A ceramic plug closes the floor of a small furnace and has to come out for cleaning, without tools, and be drawn out from beyond the furnace's rim. Design the piece that carries it.

Datum is the plug's axis. The plug is 70 mm across at its foot, weighs 260 g and has a spigot 20 mm across and 3 mm long underneath. The furnace's bottom plate is 82 mm above the bench and has a 74 mm hole for the plug. Below the plate are three M4 thumb screws at radius 46 mm, 120° apart, with 12 mm heads; they are eased but not removed. The furnace's rim has a radius of 177 mm. The way out is midway between two legs, on a line 60° from the nearest screws. Plug and carrier together may be 80 mm high. 180 a year.

Screws that stay in place call for keyholes. Each is a 4.5 mm slot running 15° round the 46 mm radius, with a 13 mm hole at its end that passes the 12 mm head. A short turn frees the cover, and it drops with the plug standing on it.

The cover is a 116 mm disc of 3 mm 304 stainless steel, so it closes the 74 mm hole and leaves 5.5 mm of metal outside the keyholes. A 20.6 mm hole in the middle takes the plug's spigot and keeps the plug central.

The handle is part of the same sheet: a strip 25 mm wide that runs out to 205 mm, with its end bent up 25 mm. That leaves 25 mm for fingers between the bent end and the furnace's rim. The blank is laser-cut, and the one bend has an inside radius of one thickness.

CAD program (CadQuery, mm):

```python
"""Plug cover. Hangs by keyholes on three thumb screws; its handle turns it free, lowers it and draws it out with the plug."""

import math

import cadquery as cq

SHEET = 1.5
BEND_R = 1.5
CLEAR = {3: 3.4, 4: 4.5, 6: 6.6}  # clearance holes by thread
PLUG_SPIGOT = 20
PLUG_COVER_D, PLUG_COVER_T, PLUG_SCREW_R, KEYHOLE_D, KEYHOLE_TURN = 116, 3, 46, 13, 15
TAB_REACH = 205
TAB_W = 25
TAB_H = 25


def flange(start, outward, up, width, leg, radius=BEND_R, t=SHEET):
    """A square bend and its leg; start is the middle of the line where the bend begins, on the sheet's outside."""
    plane = cq.Plane(origin=start, xDir=outward, normal=cq.Vector(outward).cross(cq.Vector(up)))
    outer = radius + t
    s = math.sqrt(0.5)
    return (
        cq.Workplane(plane)
        .moveTo(0, 0)
        .threePointArc((outer * s, outer - outer * s), (outer, outer))
        .lineTo(outer, leg)
        .lineTo(radius, leg)
        .lineTo(radius, outer)
        .threePointArc((radius * s, outer - radius * s), (0, t))
        .close()
        .extrude(width / 2, both=True)
    )


def polar(r, angle):
    """The point at radius r and an angle in degrees."""
    return r * math.cos(math.radians(angle)), r * math.sin(math.radians(angle))


flat = TAB_REACH - 2 * PLUG_COVER_T
cover = (
    cq.Workplane("XY")
    .circle(PLUG_COVER_D / 2)
    .extrude(PLUG_COVER_T)
    .union(cq.Workplane("XY").box(flat, TAB_W, PLUG_COVER_T, centered=(False, True, False)))
    .cut(cq.Workplane("XY").circle(PLUG_SPIGOT / 2 + 0.3).extrude(PLUG_COVER_T))
)

# The slot's square end lies inside the keyhole's round opening
r_in = PLUG_SCREW_R - CLEAR[4] / 2
r_out = PLUG_SCREW_R + CLEAR[4] / 2
keyhole = (
    cq.Workplane("XY")
    .moveTo(r_in, 0)
    .threePointArc((PLUG_SCREW_R, -CLEAR[4] / 2), (r_out, 0))
    .threePointArc(polar(r_out, KEYHOLE_TURN / 2), polar(r_out, KEYHOLE_TURN))
    .lineTo(*polar(r_in, KEYHOLE_TURN))
    .threePointArc(polar(r_in, KEYHOLE_TURN / 2), (r_in, 0))
    .close()
    .extrude(PLUG_COVER_T)
    .union(
        cq.Workplane("XY")
        .pushPoints([polar(PLUG_SCREW_R, KEYHOLE_TURN)])
        .circle(KEYHOLE_D / 2)
        .extrude(PLUG_COVER_T)
    )
)
for angle in (60, 180, 300):
    cover = cover.cut(keyhole.rotate((0, 0, 0), (0, 0, 1), angle))

result = cover.union(flange((flat, 0, 0), (1, 0, 0), (0, 0, 1), TAB_W, TAB_H, PLUG_COVER_T, PLUG_COVER_T))
```
